Between a robot's wrist and the reducer that turns its gripper, this part carries the motor on one side and the reducer on the other. Heights in millimetres from the wrist's lower face.

- Wrist: bore Ø112, twelve M6 threads on Ø128, Ø5 dowel hole on the same circle. Outside diameter of the wrist 166.
- Reducer's flange, Ø144, seats at −64; its spigot is Ø108 and 35 long and carries an O-ring. Its screw holes and dowel lie in line with the wrist's.
- Motor face at +12: pilot Ø70 × 3, four M5 on Ø90.
- Shaft seal 30 × 47 × 7. The input gear, Ø30, reaches down to −42.
- Grease must be let in from outside, M10 × 1.
- Torque up to 500 N·m, with 60 kg hanging below.
- 300 a year.

Motor, seal and reducer must share one axis, so nearly every face is turned, in C45. A casting would still need all these cuts.

A spigot of Ø112, 12 mm high, enters the wrist and ends as the motor's face. Behind the motor's pilot comes the seal's seat, then the gear room. The reducer's bore is Ø108 and 37 mm deep, with a 1.5 mm lead-in for the O-ring.

Twelve 6.6 mm holes run right through, so one set of long screws clamps reducer and housing to the wrist. At 64 mm radius 500 N·m asks 0.65 kN of each, which friction carries. The body, Ø144 to 148, leaves 4.7 mm of steel outside the holes.

A dowel hole at each end sets the angle, and the grease port enters from the side. Twelve shallow notches open the screw holes near the lower end.

The model, in CadQuery:

```python
"""Gear housing. The origin lies on its axis, level with the wrist's pivot: the wrist's lower face is at z = -48."""

import math
import cadquery as cq

TOOL_Z = -163  # flange face, from the wrist pivot
LEAD_IN, SEAT_LEAD_IN = 0.8, 1.5  # the second where a seal or a pressed bearing goes in
DRILL_POINT = 140
SPIGOT_PLAY = 0.04
M6_CLEAR = 6.6  # clearance hole

SERVO_PILOT = (70, 3)  # diameter, length
SERVO_CIRCLE = 90

# The cycloidal reducer, measured back from its output face
GEAR_FLANGE = 144  # diameter of the case's flange
GEAR_FACES = (5, 21)  # the flange's two faces
GEAR_BODY = 108  # the case's spigot
GEAR_CIRCLE, GEAR_SCREWS = 128, 12  # through the flange
GEAR_DOWEL = (5, 12)  # diameter, length
GEAR_DOWEL_X = 64  # where it stands in the case's flange
SEAL_30 = (30, 47, 7)

CUP_Z = -48
HOUSING_SPIGOT = 112
FLANGE_T = 30
WRIST_MOTOR_Z = -36
WRIST_OUTPUT_Z = TOOL_Z + FLANGE_T
HOUSING_FOOT = WRIST_OUTPUT_Z + GEAR_FACES[1]
HOUSING_SEAT, HOUSING_ROOM = HOUSING_FOOT + 37, -58
HOUSING_BAND_D, HOUSING_BAND_Z = 148, -77
HOUSING_PILOT = WRIST_MOTOR_Z - SERVO_PILOT[1] - 1
HOUSING_SEAL = WRIST_MOTOR_Z - SERVO_PILOT[1] - 2 - SEAL_30[2]
NOTCH_Z, NOTCH_H, NOTCH_D, NOTCH_FLOOR = -104, 7, 32, 66


def turned(profile):
    """The body that a profile of (radius, z) corners sweeps about z."""
    return cq.Workplane("XZ").polyline(profile).close().revolve(360, (0, 0), (0, 1))


def bevelled(*points):
    """The corners (radius, z) of a turned profile; one given as (radius, z, chamfer) is cut off."""
    profile = []
    for k, (r, z, *size) in enumerate(points):
        for near in (points[k - 1], points[(k + 1) % len(points)]) if size else ():
            share = size[0] / math.dist((r, z), near[:2])
            profile.append((r + (near[0] - r) * share, z + (near[1] - z) * share))
        profile += [] if size else [(r, z)]
    return profile


def drilled(places, *steps, high=0):
    """Holes at a workplane's points, in steps of (diameter, depth), with a drill point at the bottom."""
    profile, z = [(0, high)], high
    for d, depth in steps:
        profile += [(d / 2, z), (d / 2, -depth)]
        z = -depth
    profile.append((0, z - d / 2 / math.tan(math.radians(DRILL_POINT / 2))))
    hole = turned(profile).val()
    return places.eachpoint(lambda loc: hole.moved(loc), True)


GEAR_HOUSING = bevelled(
    (GEAR_BODY / 2, HOUSING_FOOT, SEAT_LEAD_IN),
    (GEAR_FLANGE / 2, HOUSING_FOOT, LEAD_IN),
    (GEAR_FLANGE / 2, HOUSING_BAND_Z),
    (HOUSING_BAND_D / 2, HOUSING_BAND_Z, 1),
    (HOUSING_BAND_D / 2, CUP_Z, 1),
    ((HOUSING_SPIGOT - SPIGOT_PLAY) / 2, CUP_Z),
    ((HOUSING_SPIGOT - SPIGOT_PLAY) / 2, WRIST_MOTOR_Z, LEAD_IN),
    (SERVO_PILOT[0] / 2, WRIST_MOTOR_Z, LEAD_IN),
    (SERVO_PILOT[0] / 2, HOUSING_PILOT),
    (SEAL_30[1] / 2, HOUSING_PILOT, SEAT_LEAD_IN),
    (SEAL_30[1] / 2, HOUSING_SEAL),
    (SEAL_30[0] / 2 + 3, HOUSING_SEAL),
    (SEAL_30[0] / 2 + 3, HOUSING_ROOM),
    (GEAR_BODY / 2 - 3, HOUSING_ROOM),
    (GEAR_BODY / 2 - 3, HOUSING_SEAT),
    (GEAR_BODY / 2, HOUSING_SEAT),
)

HOUSING_HOLES = (
    cq.Workplane("XY", origin=(0, 0, CUP_Z))
    .polarArray(GEAR_CIRCLE / 2, 180 / GEAR_SCREWS, 360, GEAR_SCREWS)
    .circle(M6_CLEAR / 2)
    .extrude(HOUSING_FOOT - CUP_Z - 0.5)
)

# M5, 12 deep
HOUSING_THREADS = drilled(
    cq.Workplane("XY", origin=(0, 0, WRIST_MOTOR_Z)).polarArray(SERVO_CIRCLE / 2, 45, 360, 4),
    (5, 12), (4.2, 14),
)

# Grease port for a DIN 908 M10x1 plug
HOUSING_PORT = drilled(
    cq.Workplane(cq.Plane((-HOUSING_BAND_D / 2, 0, -66), (0, -1, 0), (-1, 0, 0))).pushPoints([(0, 0)]),
    (16, 1), (10, 26), (9, 28.5), high=1,
)

# Reamed holes for the dowels in the upper face and in the reducer's seat
DOWEL_D, DOWEL_DEPTH = GEAR_DOWEL[0], GEAR_DOWEL[1] / 2 + 1
HOUSING_DOWELS = [
    drilled(
        cq.Workplane(cq.Plane((GEAR_DOWEL_X, 0, z), (1, 0, 0), (0, 0, way))).pushPoints([(0, 0)]),
        (DOWEL_D, DOWEL_DEPTH), (DOWEL_D - 0.2, DOWEL_DEPTH + 2),
    )
    for z, way in ((CUP_Z, 1), (HOUSING_FOOT, -1))
]

notches = (
    cq.Workplane("XY", origin=(0, 0, NOTCH_Z))
    .polarArray(NOTCH_FLOOR + NOTCH_D / 2, 180 / GEAR_SCREWS, 360, GEAR_SCREWS)
    .circle(NOTCH_D / 2)
    .extrude(NOTCH_H)
)

housing = turned(GEAR_HOUSING).cut(notches)
for holes in (HOUSING_HOLES, HOUSING_THREADS, HOUSING_PORT, *HOUSING_DOWELS):
    housing = housing.cut(holes)

result = housing
```
